- Joins two locking joints of a worn spine frame, 120 mm apart.
- Datum: the lower joint's axis; X rearward, Y up toward the upper joint.
- Lower end: between cheeks 10 mm apart, on a 3 mm dowel at (0, 17) and M3 bolts at (0, 25.5) and (0, 34.5). The ratchet reaches 13 mm up from the axis.
- Upper end: between plates 16 mm apart, on M4 bolts at (0, 96.5) and (13, 96.5).
- The upper joint's pawl needs a stop face at Y = 101. Under it, at X = 6.5, stands a spring 6 mm across and 9.2 mm long, whose top is at Y = 102.6.
- Bending: 34 N m at the lower axis, falling evenly to 24 N m at the upper.
- As light as the load allows.
- Five a year.

The lower end is slim and in line with its joint, while the upper bolts sit 13 mm apart and further back. A stem that forks toward a wide head joins the two with little metal.

- The stem is 10 x 10 mm. At the top M3 hole the moment is 31 N m on about 153 mm³, which gives 200 MPa. 7075 has more than twice that.
- The fork's arms are 4.2 mm deep under the head, with centres about 17 mm apart, but only 8 mm where they part from the stem. The pull in one and the push in the other stay the same all the way, so the arms must bend too. Taken as clamped at both ends, they carry 2.1 kN each, or 51 MPa in the rear one, which also bends with up to 5.3 N m on 28 mm³, another 190 MPa. 7075 has twice the 240 MPa that this makes.
- The head is 16 mm wide to fill the gap between the plates, and its top face at Y = 101 stops the pawl.
- A pocket 6.4 mm across and 7.5 mm deep holds the spring upright.

It is milled from both sides; the spring's pocket is drilled in a jig.

CAD program (FreeCAD, mm):

```python
"""Middle link."""

import math

import FreeCAD as App
import Part
from FreeCAD import Vector

SPINE_LENGTHS = (70, 120, 130)  # S1 to L3 to T12 to T7; the yoke is the last 150 to C7
SPINE_LEANS = (10, -6, -2, 20)  # forward of upright: a hollow at L3, a hump at T7
SPINE_SETS = (19, 4, 4, 19)  # each link's angle in its housing, whole teeth apart
LEAD = 0.4  # lead-in of bores and spigots
DRILL_POINT = 118
LINK_W, UNIT_W = 10, 16  # between the cheeks, between the side plates
HEAD_BOLTS = ((0, -23.5), (13, -23.5))
TAB_BOLTS = ((0, 25.5), (0, 34.5))
TAB_PIN = (0, 17)  # doubles the bolts' leverage on the link
HEAD_FRONT, HEAD_REAR, HEAD_TOP, HEAD_BOTTOM = -4.4, 17.5, -19, -28
STEMS, STEM_REAR, STEM_FOOT, FORK_ARM = (11, 10, 9), 4.5, 13.5, 4.2  # depth of each link's stem, and of an arm of its fork
SPRING_AT, SPRING_POCKET, SPRING_POCKET_DEPTH = 6.5, 6.4, 7.5
Z = Vector(0, 0, 1)


def outline(*nodes):
    """The face inside a closed course. A node is a corner (x, y) or a rounded corner (x, y, r)."""
    points = [Vector(n[0], n[1], 0) for n in nodes]
    bends = []  # each corner's point, or the start, middle and end of its arc
    for k, n in enumerate(nodes):
        p = points[k]
        if len(n) == 2:
            bends.append([p])
            continue
        r = n[2]
        back = (points[k - 1] - p).normalize()
        ahead = (points[(k + 1) % len(points)] - p).normalize()
        half = back.getAngle(ahead) / 2
        reach = r / math.tan(half)
        middle = p + (back + ahead).normalize() * (r / math.sin(half) - r)
        bends.append([p + back * reach, middle, p + ahead * reach])
    edges = []
    for k, bend in enumerate(bends):
        edges.append(Part.makeLine(bends[k - 1][-1], bend[0]))
        if len(bend) == 3:
            edges.append(Part.Arc(*bend).toShape())
    return Part.Face(Part.Wire(edges))


def prism(face, start, end):
    """Extrudes a face that is drawn on XY, between two heights above it."""
    return face.translated(Z * start).extrude(Z * (end - start))


HOUSING_LEANS = [lean - set_ for lean, set_ in zip(SPINE_LEANS, SPINE_SETS)]


def head_turn(k):
    return HOUSING_LEANS[k + 1] - SPINE_LEANS[k]


k = 1

length, front = SPINE_LENGTHS[k], STEM_REAR - STEMS[k]
top = App.Placement(Vector(0, length, 0), App.Rotation(Z, head_turn(k)))
corners = [(HEAD_REAR, HEAD_BOTTOM), (HEAD_REAR, HEAD_TOP), (HEAD_FRONT, HEAD_TOP), (HEAD_FRONT, HEAD_BOTTOM)]
head = [tuple(top.multVec(Vector(x, y, 0)))[:2] for x, y in corners]
foot = [(front, STEM_FOOT, 3), (STEM_REAR, STEM_FOOT, 3)]

# Forked stem, up to the underside of the head
crotch = TAB_BOLTS[1][1] + 8
bar = prism(outline(*foot, (STEM_REAR, crotch, 60), head[0], head[3], (front, crotch)), -LINK_W / 2, LINK_W / 2)
sill = min(head[0][1], head[3][1]) - 3
rear = STEM_REAR + (head[0][0] - STEM_REAR) * (sill - crotch) / (head[0][1] - crotch)
window = outline((0, crotch - 1, 1.6), (rear - FORK_ARM, sill, 1.6), (head[3][0] + FORK_ARM, sill, 1.6))
bar = bar.cut(prism(window, -LINK_W, LINK_W))

bar = bar.fuse(prism(outline(*head), -UNIT_W / 2, UNIT_W / 2)).removeSplitter()

# Pin and bolt holes
for x, y in [TAB_PIN, *TAB_BOLTS]:
    bar = bar.cut(Part.makeCylinder(3.1 / 2, LINK_W, Vector(x, y, -LINK_W / 2)))
for x, y in HEAD_BOLTS:
    bar = bar.cut(Part.makeCylinder(4.1 / 2, UNIT_W, top.multVec(Vector(x, y, -UNIT_W / 2))))

# Spring pocket, with a lead-in and the drill's point
r = SPRING_POCKET / 2
tip = SPRING_POCKET_DEPTH + r / math.tan(math.radians(DRILL_POINT / 2))
profile = [(0, 0), (r + LEAD, 0), (r, LEAD), (r, SPRING_POCKET_DEPTH), (0, tip), (0, 0)]
section = Part.Face(Part.makePolygon([Vector(SPRING_AT + x, HEAD_TOP - depth, 0) for x, depth in profile]))
pocket = section.revolve(Vector(SPRING_AT, HEAD_TOP, 0), Vector(0, 1, 0), 360)
bar = bar.cut(pocket.transformed(top.toMatrix()))

result = bar.removeSplitter()
Part.show(result)
```
